Design the upper half of a motor's power connector box, which holds the round connector and covers the leads. Measured from the housing's top, x toward the drive end: it closes a base of 78 x 72 mm (x = -43 to 35) on a 38° slope that rises from 6.5 mm at the rear. Upright M4 screws hold it at x = -19 and 7, y = ±32.3. The connector points rearward on an axis 40.5 mm up, its collar seated at x = -64.5. Its shell enters 12 mm with a 51.9 mm spigot and an O-ring, and traps an insert 51.8 mm across and 8 mm thick. Two M4 set screws 8 mm in hold the shell. Four 5.5 mm leads loop inside. A guard leaves 108 mm overhead. Coolant spray; 3,000 a year.

The barrel must be one unbroken ring to seal, so it belongs wholly to this half: the joint passes beneath it. The part is pressure die-cast in A380, with a slide in the die for the barrel, and only the barrel, the screw seats and the holes are machined.

The barrel is bored 52 mm wide and 20.1 mm deep, down to a 46 mm throat. The insert rests on that step, and the shell traps it there. Walls are 3 mm, but 8.5 mm at the barrel's root and 2 mm where the cutter for the two rear screw seats runs into the sides, and the hood tops out at 70 mm, under the guard. It is round at the barrel and nearly square at the front, where the leads loop.

Upright screws on a 38° slope push the hood downhill. A tongue 46 mm wide hangs inside the base's rear wall and stops it. Each screw gets a level seat cut into the sloping flange. To prise the hood off its gasket, a screwdriver goes into a notch in the flange's lower edge, one on each side at x = 20. Each is 10 mm long, 2 mm high and 1 mm deep, and opens into the joint, so that the blade lifts the hood against the base's rim. A slot 1 mm deep in the top would end some 4 mm above the joint, and the blade would have nothing to lift against. The gasket keeps 2 mm of its width at the notches, and their ends stand upright, so that they draw from the die without a slide.

The model, in CadQuery:

```python
"""Connector hood."""

from math import cos, radians, sin, tan
import cadquery as cq

FRAME = 192
HALF = FRAME / 2
DIE_STOCK, DIE_DRAFT = 0.6, 1  # on the pressure die castings
BOX_FRONT, BOX_REAR, BOX_HALF, BOX_TOP = 35, -43, 36, 70
BOX_CORNER, BOX_CORNER_R, RIM_X = 6, 2, 28
BASE_LEAN = 0.7  # each outer wall is this much further in at the foot
JOINT_SLOPE, JOINT_Z = 38, 6.5  # hood and base part on a slope
BOX_WALL = 3.5
HOOD_WALL = 3
HOOD_BACK = 8.5
TONGUE_W, TONGUE_Z = 46, (5.6, 14)
HOOD_FRONT_HALF, HOOD_BACK_X = 27, BOX_REAR + 0.5
HOOD_SCREWS, HOOD_SCREW_Y = (-19, 7), 32.3
HOOD_SEAT, HOOD_SEAT_D = 8.8, 8.3
HOOD_HOLE_D = 4.8
PRY_NOTCH, PRY_NOTCH_X = (10, 2, 1), 20  # one on each side, open to the joint: length, height, depth
BARREL_R, BARREL_END = 29.5, -64.5
BARREL_Z = BOX_TOP - BARREL_R
BARREL_BORE, BARREL_THROAT, BARREL_LEAD = 52, 46, 0.6
SHELL_SPIGOT_L = 12
SHELL_SCREW, SHELL_SCREW_Z, SHELL_SCREW_ANGLES = (4, 3.3, 5), -8, (195, 345)  # cone points hold, clock and earth the shell: thread, tap drill, length
INSERT_WALL = 2.5
MAT_T = 3
BARREL_DEPTH = SHELL_SPIGOT_L + 2 * INSERT_WALL + MAT_T + 0.1


def outline(points, plane):
    """A polygon; a third number rounds that corner."""
    corners = [plane.toWorldCoords(p[:2]) for p in points]
    face = cq.Face.makeFromWires(cq.Wire.makePolygon(corners, close=True))
    for radius in {p[2] for p in points if len(p) > 2}:
        rounded = [c for c, p in zip(corners, points) if tuple(p[2:]) == (radius,)]
        face = face.fillet2D(radius, [v for v in face.Vertices() if any((v.Center() - c).Length < 1e-4 for c in rounded)])
    return face.outerWire()


def ruled_loft(*sections):
    return cq.Workplane(obj=cq.Solid.makeLoft(list(sections), True))


def polar(radius, angle):
    return radius * cos(radians(angle)), radius * sin(radians(angle))


def lean(depth, angle):
    return depth * tan(radians(angle))


def drafted_block(place, length, width, height, draft):
    """A block on a rectangle at place, narrowing by the draft toward its other end."""
    inset = lean(abs(height), draft)
    return (
        cq.Workplane("XY", origin=place)
        .rect(length, width)
        .workplane(offset=height)
        .rect(length - 2 * inset, width - 2 * inset)
        .loft(ruled=True)
    )


SLOPE = tan(radians(JOINT_SLOPE))
JOINT = cq.Plane(origin=(0, 0, JOINT_Z - BOX_REAR * SLOPE), xDir=(1, 0, SLOPE), normal=(-SLOPE, 0, 1))
STRETCH = 1 / cos(radians(JOINT_SLOPE))
HOOD_HOLES = [(x, side * HOOD_SCREW_Y) for x in HOOD_SCREWS for side in (1, -1)]


def ramp_height(x):
    """Top of the hood's sloping flange."""
    return BOX_TOP - (RIM_X - x) * SLOPE


def seat_height(x):
    return ramp_height(x) - 0.5


def box_plan(inset, plane, stretch):
    """The box seen from above; stretched, it lies on the sloping joint."""
    front, rear, half = BOX_FRONT - inset, BOX_REAR + inset, BOX_HALF - inset
    side = [(rear, half - BOX_CORNER, BOX_CORNER_R), (rear + BOX_CORNER, half, BOX_CORNER_R), (front, half, BOX_CORNER_R)]
    return outline([(x * stretch, -y, r) for x, y, r in side] + [(x * stretch, y, r) for x, y, r in reversed(side)], plane)


def vault(x, half, top, corner, draft):
    """Section of the hood across the motor: round at the barrel, nearly square at the front."""
    foot = half + lean(top, draft)
    return outline([(-foot, 0), (foot, 0), (half, top, corner), (-half, top, corner)], cq.Plane.named("YZ", origin=(x, 0, 0)))


def barrel_plane(x):
    """On the barrel's axis at x, looking to the rear; its Y points up."""
    return cq.Plane(origin=(x, 0, BARREL_Z), xDir=(0, -1, 0), normal=(-1, 0, 0))


def shell_screw_places(radius):
    """Round the barrel's axis, looking outward."""
    places = []
    for angle in SHELL_SCREW_ANGLES:
        across, up = polar(1, angle)
        origin = (BARREL_END - SHELL_SCREW_Z, -radius * across, BARREL_Z + radius * up)
        places.append(cq.Plane(origin=origin, xDir=(-1, 0, 0), normal=(0, -across, up)))
    return places


def pry_notch(side, rise):
    """Plan of a prising notch this far above the joint, drafted so that it draws downward."""
    length, _, depth = PRY_NOTCH
    draft = lean(rise, DIE_DRAFT)
    rear, front = [(PRY_NOTCH_X + end * (length / 2 - draft)) * STRETCH for end in (-1, 1)]
    low, high = sorted((side * (BOX_HALF - depth + draft), side * (BOX_HALF + 1)))
    return outline([(rear, low), (front, low), (front, high), (rear, high)], JOINT).moved(cq.Location((0, 0, rise)))


def hood_skin():
    """The hood's outside, solid down to the joint."""
    profile = (
        cq.Workplane("XZ")
        .polyline([(BOX_REAR - 1, 0), (BOX_FRONT + 1, 0), (BOX_FRONT + 1, BOX_TOP), (RIM_X, BOX_TOP), (BOX_REAR - 1, ramp_height(BOX_REAR - 1))])
        .close()
        .extrude(HALF, both=True)
    )
    skin = ruled_loft(box_plan(0, JOINT, STRETCH), box_plan(0.3, JOINT, STRETCH).moved(cq.Location((0, 0, 12)))).intersect(profile)
    skin = skin.faces(">Z").edges().filter(lambda e: e.Center().x > RIM_X + 1).fillet(1)
    for x, y in HOOD_HOLES:  # level seats for the screws
        place = (x, y, seat_height(x))
        skin = skin.union(drafted_block(place, HOOD_SEAT, 2 * (BOX_HALF - HOOD_SCREW_Y) - 0.6, -4, -DIE_DRAFT))
        skin = skin.cut(drafted_block(place, HOOD_SEAT, 12, 6, -3))
    skin = skin.union(
        ruled_loft(
            vault(HOOD_BACK_X, BARREL_R - 0.3, BOX_TOP, BARREL_R - 0.6, DIE_DRAFT),
            vault(RIM_X, HOOD_FRONT_HALF, BOX_TOP, 0.8, DIE_DRAFT),
        )
    )
    skin = skin.cut(cq.Workplane(JOINT).rect(2 * FRAME, FRAME).extrude(-FRAME))
    skin = skin.union(cq.Workplane(barrel_plane(BOX_REAR + 1)).circle(BARREL_R - 0.2).extrude(BOX_REAR + 1 - BARREL_END, taper=0.7))
    for side in (1, -1):  # a screwdriver lifts the hood here, against the base's rim
        skin = skin.cut(ruled_loft(pry_notch(side, -1), pry_notch(side, PRY_NOTCH[1] * STRETCH)))
    return skin


def hood_room():
    """The inside, open toward the base."""
    w = HOOD_WALL
    profile = (
        cq.Workplane("XZ")
        .polyline([(BOX_REAR + HOOD_BACK, 0), (RIM_X, 0), (RIM_X - 2, BOX_TOP), (BOX_REAR + HOOD_BACK + 1.5, BOX_TOP)])
        .close()
        .extrude(HALF, both=True)
    )
    room = ruled_loft(
        vault(BOX_REAR + HOOD_BACK, BARREL_R - w - 0.8, BOX_TOP - w, BARREL_R - w - 2, 1.5 * DIE_DRAFT),
        vault(RIM_X, HOOD_FRONT_HALF - w, BOX_TOP - w, 1.5, 1.5 * DIE_DRAFT),
    ).intersect(profile)
    return room.faces("<X or >X").edges().filter(lambda e: e.Center().z > 1).fillet(1)


def barrel_core():
    mouth, seat = BARREL_BORE / 2 - DIE_STOCK, BARREL_DEPTH - DIE_STOCK
    through = BOX_REAR + HOOD_BACK + 3 - BARREL_END
    points = [(0, 0), (mouth, 0), (mouth - 0.4, seat, 0.8), (BARREL_THROAT / 2, seat), (BARREL_THROAT / 2 - 0.3, through), (0, through)]
    section = outline([(BARREL_END + x, BARREL_Z + r, *corner) for r, x, *corner in points], cq.Plane.named("XZ"))
    return cq.Workplane("XZ").add(section).toPending().revolve(360, (0, BARREL_Z, 0), (1, BARREL_Z, 0))


def hood_tongue():
    """Hangs inside the base's rear wall, and keeps the hood from sliding down the slope."""
    start, end, (tip, root) = BOX_REAR + BOX_WALL + BASE_LEAN + 0.2, BOX_REAR + HOOD_BACK, TONGUE_Z
    return drafted_block(((start + end) / 2, 0, root), end - start, TONGUE_W, tip - root, DIE_DRAFT)


def connector_hood_casting():
    return hood_skin().cut(hood_room()).union(hood_tongue()).cut(barrel_core())


hood = (
    connector_hood_casting()
    .copyWorkplane(cq.Workplane(barrel_plane(BARREL_END)))
    .cskHole(BARREL_BORE, BARREL_BORE + 2 * BARREL_LEAD, 60, depth=BARREL_DEPTH)
)
for place in shell_screw_places(BARREL_R):
    hood = hood.cut(cq.Workplane(place).circle(SHELL_SCREW[0] / 2).extrude(-SHELL_SCREW[2]))
for x, y in HOOD_HOLES:
    seat = cq.Workplane("XY", origin=(x, y, seat_height(x)))
    hood = hood.cut(seat.circle(HOOD_SEAT_D / 2).extrude(30))
    hood = hood.cut(cq.Workplane("XY", origin=(x, y, seat_height(x))).circle(HOOD_HOLE_D / 2).extrude(-12))

result = hood
```
